The top of a drone's body closes over the electronics and carries the satellite receiver with its compass. Heights are from the seam with the body, where the outline is about 154 × 326 mm. Four tabs stand up inside that seam, 4.4 mm under the skin, for 2.2 mm screws 7 mm up and ±66 mm out, fore and aft. The frame's top plate lies 2 mm below the seam; four 38 mm wide ears stick out diagonally to 160 mm from centre, with screw heads 1.7 mm high. Antennas inside reach 76 mm. The receiver is 50 mm across and 14 mm high, with two M3 threads 30 mm apart underneath. It must be reachable from above, and at least 100 mm from the power leads, which reach to 14 mm below the seam. It sees sun and spray. Make 60 a year.

The compass sets the height. A lengthwise shelf whose top is 93.5 mm above the seam puts the receiver 107 mm from the power leads and clears the antennas. The receiver's top then comes just under the rim of an opening at 108 mm, closed by a small separate lid. That opening is an ellipse of 51 × 68 mm, so the 50 mm receiver passes. A 1.8 mm upstand round it turns water away. Screws driven into the receiver from under the shelf would let it out only with the canopy off. So two M3 × 8 set screws, of brass since steel would disturb the compass, are glued into its threads: they stand 2.5 mm out of its underside as pegs in the shelf's holes, and a 5 mm foam pad stuck on its top, squeezed to 3.5 mm by the lid, holds it down. With the lid off, the receiver lifts out by the pad, on the slack of its lead.

With 60 a year and such a curved skin I print it in PA12, 2 mm thick. Four flat-topped covers, 41 mm wide, grow out of the corners to 162 mm and hide the plate's ears with their screws. They blend into the body with a 4 mm radius.

At the seam, pads inside the skin give the four sunk screws a seat against the tabs.

CAD program (CadQuery, mm):

```python
"""Canopy. Heights are from the ground, with the seam at 455 (CANOPY_Z); the nose points to -y."""

import math
import cadquery as cq

ARM_ANGLES = (225, 315, 45, 135)  # front left, front right, rear right, rear left, seen from ahead
CLEAR = {1.6: 1.8, 2: 2.4, 2.2: 2.5, 2.5: 2.9, 3: 3.4, 4: 4.5}
PILOT = {2.2: 1.7, 2.9: 2.3}  # for screws that cut their own thread
WALL = 2
BOW = [(0, 1), (0.08, 0.995), (0.26, 0.972), (0.44, 0.945), (0.55, 0.918), (0.66, 0.875), (0.84, 0.79), (0.955, 0.715), (0.997, 0.62), (1, 0.48), (1, 0.26), (1, 0)]
OVAL = [(0, 1), (0.14, 0.99), (0.4, 0.925), (0.64, 0.81), (0.84, 0.63), (0.96, 0.36), (1, 0)]
HULL = [(306, 94, 181), (331, 100, 187), (356, 101, 188), (381, 99, 186), (406, 95, 182), (431, 88, 175), (456, 77, 163), (481, 64, 143), (506, 46, 112)]  # z, half width, half length
DOME = [(473, 63, 138), (488, 61.5, 134), (503, 59.5, 128), (518, 56.5, 119), (533, 52, 106), (548, 47, 89), (563, 35, 62)]
BAND_Z, CANOPY_Z, LID_Z = 415, 455, 563
CAP_R = 162
CAP_W = 41
CAP_BLEND = 4
UPPER_CAP = (453.5, 464)
CANOPY_SCREW = (66, 462)
RIM_SEAT = 2.4
RIM_PAD = 4.4
LID_SCREW_Y, LID_OPENING, SHELF_Z = 46, (25.5, 34), 546
UPSTAND = (1.2, 1.8)
GNSS_SCREW_Y = 15


def level(z):
    return cq.Workplane("XY", origin=(0, 0, z))


def plan(z, half, length, outline):
    """A level section of four like quarters through the outline, which runs from the bow round to the beam."""
    steps = [0]
    for a, b in zip(outline, outline[1:]):
        steps.append(steps[-1] + math.hypot(a[0] - b[0], 1.8 * (a[1] - b[1])))
    quarter = cq.Edge.makeSpline(
        [cq.Vector(x * half, y * length, z) for x, y in outline],
        tangents=[cq.Vector(half, 0, 0), cq.Vector(0, -length / 1.8, 0)],
        parameters=steps,
        scale=False,
    )
    other = quarter.mirror("YZ")
    return cq.Wire.assembleEdges([quarter, quarter.mirror("XZ"), other.mirror("XZ"), other])


def hull(rows, outline, wall=0, past=(0, 0)):
    """A smooth upright body through rows (z, half width, half length); with wall, the room inside it, whose ends move by past."""
    sections = []
    for k, (z, half, length) in enumerate(rows):
        a, b = rows[max(k - 1, 0)], rows[min(k + 1, len(rows) - 1)]
        slopes = [(b[i] - a[i]) / (b[0] - a[0]) for i in (1, 2)]
        shift = past[0] if k == 0 else past[1] if k == len(rows) - 1 else 0
        sizes = [size + shift * s - wall * math.hypot(1, s) for size, s in zip((half, length), slopes)]
        sections.append(plan(z + shift, *sizes, outline))
    return cq.Solid.makeLoft(sections)


def body(wall=0):
    return hull(HULL, BOW, wall, (-1, -1) if wall else (0, 0))


def dome(wall=0):
    return hull(DOME, OVAL, wall, (-1, 1) if wall else (0, 0))


def on_skin(x, z):
    """The point and the normal where a line towards +y leaves the hull."""
    skin = body()
    line = cq.Edge.makeLine(cq.Vector(x, 0, z), cq.Vector(x, 300, z))
    end = max(line.intersect(skin).Vertices(), key=lambda v: v.Y)
    face = min(skin.Faces(), key=lambda f: f.distance(end))
    return end.Center(), face.normalAt(end.Center())


def rim_places(x, z):
    """Level screws square to the bow and the stern: z points out, y up."""
    point, normal = on_skin(x, z)
    return [
        cq.Plane(
            origin=(sx * point.x, sy * point.y, z),
            xDir=(-sy * normal.y, sx * normal.x, 0),
            normal=(sx * normal.x, sy * normal.y, 0),
        )
        for sx, sy in ((-1, -1), (1, -1), (1, 1), (-1, 1))
    ]


def rim_pad(place, drop):
    """A pad inside one piece of a seam, which gives a sunk screw its seat."""
    return (
        cq.Workplane(place)
        .workplane(offset=-RIM_PAD)
        .moveTo(0, (5 - drop) / 2)
        .rect(10, 5 + drop)
        .extrude(RIM_PAD + 8)
        .intersect(body(WALL / 2))
    )


def rim_hole(place):
    head = cq.Workplane(place).workplane(offset=6).circle(4.7 / 2).extrude(-(6 + RIM_SEAT))
    return cq.Workplane(place).circle(CLEAR[2.2] / 2).extrude(-(RIM_PAD + 0.2)).union(head)


def ear_caps(low, high, wall=0):
    """The four covers over the plates' ears, or with wall the room in them."""
    cap = (
        level(low)
        .moveTo(CAP_R / 2 + 20, 0)
        .rect(CAP_R - 40 - 2 * wall, CAP_W - 2 * wall)
        .extrude(high - low)
        .edges("|Z")
        .fillet(4.5 - wall)
    )
    if not wall:
        cap = cap.faces(">Z").edges().fillet(3)
    return cq.Workplane("XY").newObject([cap.rotate((0, 0, 0), (0, 0, 1), angle).val() for angle in ARM_ANGLES])


def eared_body(face):
    """The hull with the covers blended into it, from their outer face to past the seam."""
    past_seam = (BAND_Z + CANOPY_Z) / 2
    return (
        cq.Workplane(obj=body())
        .union(ear_caps(past_seam, face))
        .edges()
        .filter(lambda e: e.geomType() not in ("LINE", "CIRCLE") and past_seam + 1 < e.Center().z < face + 1)
        .fillet(CAP_BLEND)
    )


screws, drop = rim_places(*CANOPY_SCREW), CANOPY_SCREW[1] - CANOPY_Z
lid_screws = [(0, -LID_SCREW_Y), (0, LID_SCREW_Y)]

# carries the satellite receiver
shelf = (
    level(SHELF_Z)
    .rect(32, 200)
    .extrude(2.5)
    .union(level(LID_Z).rect(100, 160).ellipse(*LID_OPENING).extrude(-3))  # the lid's seat
    .union(level(LID_Z).pushPoints(lid_screws).circle(7 / 2).extrude(-(LID_Z - SHELF_Z - 1)))
    .intersect(dome(WALL / 2))
)

upstand = (
    level(LID_Z)
    .ellipse(*[size + UPSTAND[0] for size in LID_OPENING])
    .ellipse(*LID_OPENING)
    .extrude(UPSTAND[1])
)

canopy = (
    eared_body(UPPER_CAP[1])
    .cut(level(CANOPY_Z).rect(400, 400).extrude(-200))
    .union(dome())
    .union(ear_caps(*UPPER_CAP))
    .cut(body(WALL))
    .cut(dome(WALL))
)
for room in ear_caps(UPPER_CAP[0] - 1, UPPER_CAP[1] - WALL, WALL).solids().vals():
    canopy = canopy.cut(room)
canopy = canopy.union(shelf).union(upstand)
for place in screws:
    canopy = canopy.union(rim_pad(place, drop))
for place in screws:
    canopy = canopy.cut(rim_hole(place))
canopy = canopy.copyWorkplane(level(LID_Z)).pushPoints(lid_screws).hole(PILOT[2.2], 8.5)

# the receiver's two pegs drop into the outer holes, and its lead passes the middle one
canopy = (
    canopy.copyWorkplane(level(SHELF_Z + 3))
    .pushPoints([(0, -GNSS_SCREW_Y), (0, GNSS_SCREW_Y)])
    .hole(CLEAR[3], 4)
    .pushPoints([(0, 0)])
    .hole(12, 4)
)

result = canopy
```
